- Conducting cage of a two-pole motor's rotor. It lies in a finished stack of steel sheets.
- Stack: 124 mm long, ground to 69.4 mm diameter after the cage is in. It has 16 drop-shaped holes: 7.5 mm wide at radius 30, 5 mm wide at radius 23.5, turning 15° from end to end in a right-hand helix.
- The cage must join all bars at both ends.
- Shaft: a collar of 24.5 mm diameter passes through one end.
- Room beyond the stack: 21 mm at the gear end, 28 mm at the other. Coil ends with a 73 mm bore stand round both.
- Heat: about 55 W arises in the cage (840 W x 185 / 2,815 rpm of slip), to be given to the oil in which it turns.
- Speed 2,815 rpm, either direction.
- Make 3,000 a year.

The skewed holes lock any bar in place, so the cage can only be cast where it stays. The stack is laid in the die and A380 is pressed through it, which makes bars and rings one piece without joints. A380 fills long holes well but conducts less than pure aluminium, so the rings take nearly all the width between the shaft and the stack's surface.

- **End rings:** 28 to 68.4 mm diameter, 7 mm thick, about 140 mm² in section. With 16 bars and two poles, a ring carries 1 / (2 sin 11.25°) = 2.6 times a bar's current, so at the current density of a bar's 73 mm² it would need 190 mm². It runs about a third denser than the bars, but turns with its face in the oil.
- **Outer diameter:** 0.5 mm inside the stack's surface, clear of the grinding wheel.
- **Bore:** leaves 1.75 mm round the shaft's collar.
- **Fins:** eight at each end, 8 mm long, 3 mm thick and 8 mm high. They add over a third to the end face that gives heat to the oil.
- **Draft:** 3° on fins and rings lets the die open. Only the 3 mm of rim next to the stack, the land for the gate, is straight; the ring shrinks away from the die there.

The part in CadQuery (millimetres):

```python
"""Rotor cage."""

from math import acos, cos, radians, sin, tan
import cadquery as cq


class Ring:
    def __init__(self, bore, d, width):
        self.bore = bore
        self.d = d
        self.width = width


DRAFT = 1
STATOR = Ring(70, 122, 124)
AIR_GAP = 0.3
SLOTS = 24
ROTOR = Ring(22, STATOR.bore - 2 * AIR_GAP, STATOR.width)
BARS, BAR_D, BAR_R, BAR_FOOT_D, BAR_FOOT_R, SKEW = 16, 7.5, 30, 5, 23.5, 360 / SLOTS  # drop-shaped bars, skewed by one stator slot
END_RING, GATE_LAND, FINS, FIN_L, FIN_T, FIN_H = Ring(28, 68.4, 7), 3, 8, 8, 3, 8


def section(points):
    """Half a section, from (diameter, z) corners, to be revolved about z."""
    return cq.Workplane("XZ").polyline([(d / 2, z) for d, z in points]).close()


def drafted(length, angle=DRAFT):
    """What a cast diameter gains over a length."""
    return 2 * abs(length) * tan(radians(angle))


def looking_down(z):
    return cq.Plane(origin=(0, 0, z), xDir=(1, 0, 0), normal=(0, 0, -1))


def rotor_bar():
    lean = acos((BAR_FOOT_D - BAR_D) / 2 / (BAR_R - BAR_FOOT_R))
    head_x, head_y = BAR_R + BAR_D / 2 * cos(lean), BAR_D / 2 * sin(lean)
    foot_x, foot_y = BAR_FOOT_R + BAR_FOOT_D / 2 * cos(lean), BAR_FOOT_D / 2 * sin(lean)
    return (
        cq.Workplane("XY")
        .moveTo(head_x, -head_y)
        .threePointArc((BAR_R + BAR_D / 2, 0), (head_x, head_y))
        .lineTo(foot_x, foot_y)
        .threePointArc((BAR_FOOT_R - BAR_FOOT_D / 2, 0), (foot_x, -foot_y))
        .close()
        .twistExtrude(ROTOR.width, SKEW)
    )


end_ring = section([
    (END_RING.bore, 0),
    (END_RING.d, 0),
    (END_RING.d, -GATE_LAND),
    (END_RING.d - drafted(END_RING.width - GATE_LAND, 3 * DRAFT), -END_RING.width),
    (END_RING.bore + drafted(END_RING.width, 3 * DRAFT), -END_RING.width),
]).revolve(360, (0, 0, 0), (0, 1, 0))

fins = (
    cq.Workplane(looking_down(-END_RING.width))
    .polarArray((END_RING.bore + END_RING.d) / 4, 0, 360, FINS)
    .slot2D(FIN_L, FIN_T)
    .extrude(FIN_H, taper=3 * DRAFT)
)

bars = cq.Workplane("XY").polarArray(0, 0, 360, BARS).eachpoint(rotor_bar().val())

cage = (
    end_ring.union(fins)
    .mirror("XY", (0, 0, ROTOR.width / 2), union=True)
    .union(bars)
)

result = cage
```
